Hard outer half of a left forearm cuff.

- Spreads the arm's pressure. A metal band inside it carries the strap forces to the elbow hinge.
- Datum: elbow axis; Y toward the shoulder, X to the back, Z outward. The hinge side's seat is flat, at Z -3.5.
- Arm with padding: two round sides of 33 mm radius, each closing in by 4° toward the wrist. The flat between them is 21 mm wide at Y -55 and 10 mm at Y -135.
- Three 8 mm spacer ends pass through at X 0, Y -55, -95 and -135.
- Four knurled strap nuts, 5.5 mm, sit square to the outer face at (31.0, -95.6), (28.7, -128.6), (-30.5, -102.6) and (-28.2, -135.6).
- The elbow folds to 120°. In front, stay 10 mm clear of the plane that halves the angle there, 30° from the forearm's axis.
- Nothing hard may face the trunk. Worn on sweaty skin; seen by others.
- 100 a year.

Since the band takes the strap forces, this piece can be thin plastic. Gloss black ABS sheet, 1.6 mm, is vacuum-formed over a simple form, then routed and drilled. That suits 100 a year and a shape fitted to the wearer. The sheet thins as it stretches: across Y -95, 81 mm of it becomes 108 mm, so the wall averages 1.2 mm, not the 1.6 mm drawn. The flat touches the form first and stays thickest. It must keep more than 1.5 mm at the spacer holes, because the spacer ends reach that far into it and the band grips only what stands past them. If the first piece is thinner there, shorten the spacer ends to 0.1 mm less than the thinnest of the three places. Don't go to 2 mm sheet: the band could then stand up to 0.5 mm off the spacer ends, and its screws would clamp on plastic, which creeps and lets them loosen.

- Each side wraps 80° round from the outward direction. The shell therefore stays open toward the trunk, and lifts straight off its form.
- It is 136 mm long on its centreline, enough to reach past all the screws.
- The front corner toward the elbow is cut at 29.5° to the arm, 11 mm back from the elbow axis. At full bend only padding meets in the crook. A 25 mm radius joins this cut to the end rim.
- The spacer holes are 8.2 mm, a loose fit, because the spacers and band do the clamping. The nut holes are 5.5 mm, so the nuts stay put while the straps' tabs are screwed on.

CAD program (FreeCAD, mm):

```python
"""Forearm shell left.

Built as the right shell, with X to the front; the mirroring at the end turns X to the back.
"""

import math

import FreeCAD as App
import Part
from FreeCAD import Vector

MOST_FLEXION = 120  # how far the elbow folds, in degrees
FORE_Z = -3.5  # height of the flat seat on the hinge side
FORE_SCREWS = (-55, -95, -135)
CUFF_HOLE_D = 8.2
SHELL_T = 1.6
TAPER = 4
WRAP = 80
FORE_CUFF = dict(radius=33, top=FORE_Z, land=14.5, tabs=42, span=(-195, -5))
FORE_RIMS = (((-60, -168), (0, -170), (60, -158)), ((-60, -58), (0, -32), (60, -72)))
CROOK, CROOK_R = (180 - MOST_FLEXION) / 2 - 0.5, 25  # the front cut's angle to the arm, and the radius that joins it to the end rim
FORE_RELIEF = 11
FORE_STATIONS = ((-94, -101), (-127, -134))
NUT_D = 5.5


def sin(a):
    return math.sin(math.radians(a))


def cos(a):
    return math.cos(math.radians(a))


def tan(a):
    return math.tan(math.radians(a))


def polar(r, a):
    return Vector(r * cos(a), r * sin(a), 0)


def land(cuff, y):
    """Half the width of the flat between a cuff's two round wings."""
    return cuff["land"] + y * tan(TAPER)


def middle(cuff):
    return cuff["top"] - SHELL_T - cuff["radius"]


def shell_edge(cuff):
    """The height of a shell's two long edges."""
    return middle(cuff) + cuff["radius"] * cos(WRAP)


def tab_seat(cuff, way, y):
    """Where a strap's tab lies on the front (1) or back (-1) wing at y, and the direction out of the shell."""
    outward = Vector(way * cos(TAPER), -sin(TAPER), 0)
    normal = outward * sin(cuff["tabs"]) + Vector(0, 0, 1) * cos(cuff["tabs"])
    origin = Vector(way * land(cuff, y), y, middle(cuff))
    return origin + normal * (cuff["radius"] + SHELL_T), normal


def tab_seats(cuff, stations):
    return [tab_seat(cuff, way, y) for pair in stations for way, y in zip((-1, 1), pair)]


def oval(cuff, y, extra):
    w, r, z = land(cuff, y), cuff["radius"] + extra, middle(cuff)
    return Part.Wire([
        Part.LineSegment(Vector(-w, y, z + r), Vector(w, y, z + r)).toShape(),
        Part.Arc(Vector(w, y, z + r), Vector(w + r, y, z), Vector(w, y, z - r)).toShape(),
        Part.LineSegment(Vector(w, y, z - r), Vector(-w, y, z - r)).toShape(),
        Part.Arc(Vector(-w, y, z - r), Vector(-w - r, y, z), Vector(-w, y, z + r)).toShape(),
    ])


def arm_model(cuff, extra=0):
    """The tapered oval body that a shell is formed over, extra outside the cuff's inner face."""
    return Part.makeLoft([oval(cuff, y, extra) for y in cuff["span"]], True, True)


def trim_body(cuff, rims, relief):
    """The trim line's outline, raised from the shell's long edges."""
    z = shell_edge(cuff)
    up = Vector(0, 0, 2 * cuff["radius"])
    lower, upper = ([Vector(x, y, z) for x, y in rim] for rim in rims)
    plan = Part.Wire([
        Part.Arc(*lower).toShape(),
        Part.LineSegment(lower[2], upper[2]).toShape(),
        Part.Arc(upper[2], upper[1], upper[0]).toShape(),
        Part.LineSegment(upper[0], lower[0]).toShape(),
    ])
    body = Part.Face(plan).extrude(up)

    way = math.copysign(1, rims[0][0][1])
    corner = Vector(0, way * relief / sin(CROOK), z)
    front = Part.makePolygon([corner, corner + Vector(200, 0, 0), corner + polar(200, way * (90 - CROOK)), corner])
    body = body.cut(Part.Face(front).extrude(up)).Solids[0]

    uprights = [e for e in body.Edges if e.BoundBox.XLength < 0.001 and e.BoundBox.YLength < 0.001]
    joint = min((e for e in uprights if e.CenterOfMass.x > 0), key=lambda e: e.CenterOfMass.x)
    return body.makeFillet(CROOK_R, [joint])


def shell(cuff, rims, relief, stations, screws):
    body = arm_model(cuff, SHELL_T).cut(arm_model(cuff))
    body = body.common(trim_body(cuff, rims, relief))
    holes = [
        Part.makeCylinder(NUT_D / 2, 4 * SHELL_T, seat - normal * (2 * SHELL_T), normal)
        for seat, normal in tab_seats(cuff, stations)
    ]
    holes += [
        Part.makeCylinder(CUFF_HOLE_D / 2, 4 * SHELL_T, Vector(0, y, cuff["top"] - 2 * SHELL_T))
        for y in screws
    ]
    return body.cut(holes)


def make_forearm_shell_right():
    return shell(FORE_CUFF, FORE_RIMS, FORE_RELIEF, FORE_STATIONS, FORE_SCREWS)


shape = make_forearm_shell_right()

result = shape.mirror(Vector(0, 0, 0), Vector(1, 0, 0))
Part.show(result)
```
